This is the left half of the hide on the first, thickest segment of an animatronic tail, which sways 9° each way on an upright joint. From that joint, at the height of the tail's beam: the body's skin ends around it in a round seat of 308 mm radius and 384 mm half height; 900 mm behind lies the next joint, where the following skin's knuckle turns within 194 mm radius and 242 mm half height. Three hoops carry the hide, at 150, 426 and 740 mm, measuring 510 × 651, 482 × 597 and 390 × 492 mm. A right half closes it on the middle plane. Outdoors; forty yearly.

Both ends have to let a neighbour turn, so both are shaped round their joints' axes. The front is a knuckle of 304 mm nominal radius, cut back by 12 to 14 mm so that the lip of the body's skin swings clear. The rear is a socket of 198 mm radius, 4 mm more than the knuckle that turns in it. The lip round it is only about 8 mm thick, and can yield if touched.

Between them the wall is some 35 to 45 mm at the top, bottom and sides of the hoops, but only about 21 to 27 mm at their shoulders, where the hollow is fuller than the outside; it is less in the creases. The hollow is 1 mm tighter than the hoops, which bed into the foam for gluing.

It is moulded in colour in self-skinning foam. Hollow and socket both open to the middle plane, so the half leaves its mould sideways. Eight folds give the hide its wrinkles.

CAD program (CadQuery, mm):

```python
"""Tail root skin left. x points to the animal's left, y to the tail's tip, z up; the joint at its front stands at x = 0, y = 600, and the tail's beam lies at z = 1850."""

import math
import cadquery as cq

TAIL_Z = 1850
TAIL_AXIS = cq.Vector(0, 1500, TAIL_Z)
LAP_GAP = 4  # a socket is this much larger than its knuckle's rows; the knuckle's waist adds to the gap
TRUNK_POINTS = 34  # round half a section
TAIL_ROWS = [(560, 301, 1474, 2226, 2), (600, 304, 1470, 2230, 2), (640, 301, 1474, 2226, 2), (700, 298, 1472, 2228, 2), (780, 304, 1482, 2222, 2.05), (1150, 262, 1535, 2168, 2.05), (1470, 208, 1592, 2108, 2), (1530, 204, 1599, 2101, 2)]
TAIL_KNUCKLE = (194, 242)  # radius about the joint, half height
TAIL_WAIST = [(560, 12), (700, 14), (770, 0), (1530, 0)]
TAIL_ROOM = [(560, 262, 1520, 2180), (750, 254, 1526, 2175), (1026, 240, 1555, 2150), (1340, 194, 1606, 2096), (1450, 174, 1632, 2068)]


def along(rows, s):
    """The row at s, on curves that pass through all rows and never overshoot them."""
    k = min(max(sum(r[0] <= s for r in rows) - 1, 0), len(rows) - 2)
    step = rows[k + 1][0] - rows[k][0]
    t = (s - rows[k][0]) / step

    def slope(j, i):
        rates = [(b[i] - a[i]) / (b[0] - a[0]) for a, b in zip(rows[max(j - 1, 0):j + 1], rows[max(j, 1):j + 2])]
        return 2 * rates[0] * rates[-1] / (rates[0] + rates[-1]) if rates[0] * rates[-1] > 0 else 0

    return [(1 + 2 * t) * (1 - t) ** 2 * a + t * t * (3 - 2 * t) * b + step * t * (1 - t) * ((1 - t) * slope(k, i) - t * slope(k + 1, i)) for i, (a, b) in enumerate(zip(rows[k], rows[k + 1]))]


def uneven(i):
    """A fixed scatter between -1 and 1, so that no two folds are alike."""
    return math.sin(13 * i + 2 * i * i)


def fold_stations(start, end, pitch):
    """Where the sections of a folded skin lie: (place, number of the fold, whether it is the crease)."""
    count = max(round((end - start) / pitch), 1)
    creases = [start, *(start + (end - start) * (k + 0.18 * uneven(k)) / count for k in range(1, count)), end]
    return [(a + (b - a) * f, k + f, f == 0 and k > 0) for k, (a, b) in enumerate(zip(creases, creases[1:])) for f in (0, 0.24, 0.72)] + [(end, count, False)]


def polygon_face(points):
    return cq.Face.makeFromWires(cq.Wire.makePolygon(points, close=True))


def facets(rows):
    """The hide between rows of points, laid in small flat scales"""
    faces = []
    for lower, upper in zip(rows, rows[1:]):
        for a, b, c, d in zip(lower, lower[1:], upper[1:], upper):
            if abs((b - a).cross(c - a).normalized().dot(d - a)) < 1e-8:
                patches = [(a, b, c, d)]
            else:
                patches = [(a, b, c), (a, c, d)] if (a - c).Length < (b - d).Length else [(a, b, d), (b, c, d)]
            faces += [polygon_face(patch) for patch in patches]
    return faces


def closed(faces):
    body = cq.Solid.makeSolid(cq.Shell.makeShell(faces))
    return body if body.Volume() > 0 else body.fix()


def lofted(rings):
    """A body through closed rings of points."""
    return closed(facets([ring + ring[:1] for ring in rings]) + [polygon_face(rings[k]) for k in (0, -1)])


def arches(arch, stations, depth, sweep, fade=0.45, points=12):
    """The sections of half a body. arch(s) gives a section's two feet, its rise and its fullness; t runs round it.
    A crease sinks in by depth and dies away by fade; sweep leads it fore and aft."""
    first, last, rings = stations[0][0], stations[-1][0], []
    for s, k, crease in stations:
        rings.append([])
        for j in range(points + 1):
            t = math.pi * j / points
            up = math.sin(t) if 0 < j < points else 0
            a, b, rise, n = arch(s + up * min(1, (s - first) / 150, (last - s) / 150) * sweep(k, t))
            out = ((a - b) / 2 * math.cos(t) + rise * up) / (abs(math.cos(t)) ** n + up ** n) ** (1 / n)
            sunk = crease * depth(s) * (1 - fade * (1 + math.sin(3 * t + 2.4 * k)))
            rings[-1].append((a + b) / 2 + out * (1 - sunk / out.Length))
    return rings


def obround(u0, u1, v0, v1, steps=12):
    """Corners round an obround that is longer in v."""
    r, turns = (u1 - u0) / 2, [math.pi * (k + 0.5) / steps for k in range(2 * steps)]
    reach = r / math.cos(math.pi / 2 / steps)
    return [(u0 + r + reach * math.cos(t), (v1 - r if t < math.pi else v0 + r) + reach * math.sin(t)) for t in turns]


def trunk_arch(s):
    y, width, low, high, n = along(TAIL_ROWS, s)
    sunk = along(TAIL_WAIST, s)[1]
    return cq.Vector(0, y, low + sunk), cq.Vector(0, y, high - sunk), cq.Vector(width - sunk, 0, 0), n


def room(rows):
    """The hollow of a trunk skin."""
    return lofted([[cq.Vector(x, y, z) for x, z in obround(-width, width, low, high)] for y, width, low, high in rows])


def socket(centre, radius, half_length):
    """The seat of a knuckle: an ellipse turned about the joint's upright axis, with the lap's gap."""
    turns = [math.radians(a) for a in range(5, 360, 10)]
    sizes = [((radius + LAP_GAP) * math.sin(a), (half_length + LAP_GAP) * math.cos(a)) for a in turns[:18]]
    return lofted([[centre + cq.Vector(-r * math.sin(t), r * math.cos(t), h) for t in turns] for r, h in sizes])


stations = [(r[0], 0, False) for r in TAIL_ROWS[:3]] + fold_stations(TAIL_ROWS[3][0], TAIL_ROWS[-1][0], 105)
outer = lofted(arches(trunk_arch, stations, depth=lambda s: 16 - s / 300, sweep=lambda k, t: 12 * math.sin(3 * t + 2 * k), points=TRUNK_POINTS))
hollows = [room(TAIL_ROOM), socket(TAIL_AXIS, *TAIL_KNUCKLE)]

result = cq.Workplane(obj=outer).cut(cq.Workplane().newObject(hollows))
```
